- Five of these tie together the two side plates of a robot's thigh and set its width.
- Datum: inner face of the first plate, on the rod's axis. The second plate's inner face is at 31.2 mm.
- Both plates are 2 mm thick with 3.2 mm holes.
- Outside the first plate, a moving wall passes 6.8 mm from its inner face. Outside the second, the wall is 14 mm from that plate's inner face.
- A servo case lies 4.5 mm from the axis. At one of the five places its corner is 6.3 mm away, and a 2.4 mm lead must pass between.
- Load: a caught foot twists the thigh and puts up to about 40 N across a rod.
- The plates must come apart for a servo change.
- 60 a year.

Shoulders 31.2 mm apart set the thigh's width, so no loose sleeve or inner nut is needed. The rod is turned from 4.5 mm 6061-T6 bar, with 3 mm ends threaded M3 for a nut outside each plate. In the 3.2 mm holes these ends also line the plates up.

At the 4.5 mm body, 4 mm remains to the servo's corner, enough for the 2.4 mm lead.

A side load of 40 N gives 40 x 31.2 / 2 = 624 N mm at each shoulder. The shoulder bears on a ring between the 3.2 mm hole and the 4.5 mm body. This ring stays seated all round while the moment is at most the nut's pull times (4.5² + 3.2²) / (8 x 4.5) = 0.847 mm, so the nut must pull with 737 N. Over the M3 thread's 5 mm² that is 147 MPa; 6061-T6 yields at about 275 MPa.

The first end is 5 mm long. Plate and nut take 4.4 mm, and 1.8 mm stays free to the moving wall. The other end, with more room, is 8.5 mm. Both tips have a 0.3 mm lead-in.

The model, in CadQuery:

```python
"""Thigh rod. Its shoulders lie at z = 0 and THIGH_ROD_L; both ends are threaded M3."""

import cadquery as cq

PLATE_T = 2
M3 = 3
NUT_H = 2.4
LEAD_IN = 0.3
HORN_FACE = 14
BEARING_W = 4
BEARING_FLANGE_T = 0.9
END_PLAY = 0.7
SPAN = 52
SERVO_SEAT = SPAN / 2 - HORN_FACE
BEARING_FACE = -SPAN / 2 - PLATE_T - END_PLAY - BEARING_FLANGE_T
PIVOT_STANDOFF = 4
THIGH_BACK = BEARING_FACE + BEARING_W + NUT_H + PIVOT_STANDOFF
THIGH_ROD_D, THIGH_ROD_L, THIGH_ROD_ENDS = 4.5, SERVO_SEAT - THIGH_BACK, (5, 8.5)

rod = (
    cq.Workplane("XY")
    .circle(THIGH_ROD_D / 2)
    .extrude(THIGH_ROD_L)
    .union(
        cq.Workplane("XY", origin=(0, 0, -THIGH_ROD_ENDS[0]))
        .circle(M3 / 2)
        .extrude(THIGH_ROD_L + sum(THIGH_ROD_ENDS))
    )
    .faces("<Z or >Z")
    .edges()
    .chamfer(LEAD_IN)
)

result = rod
```
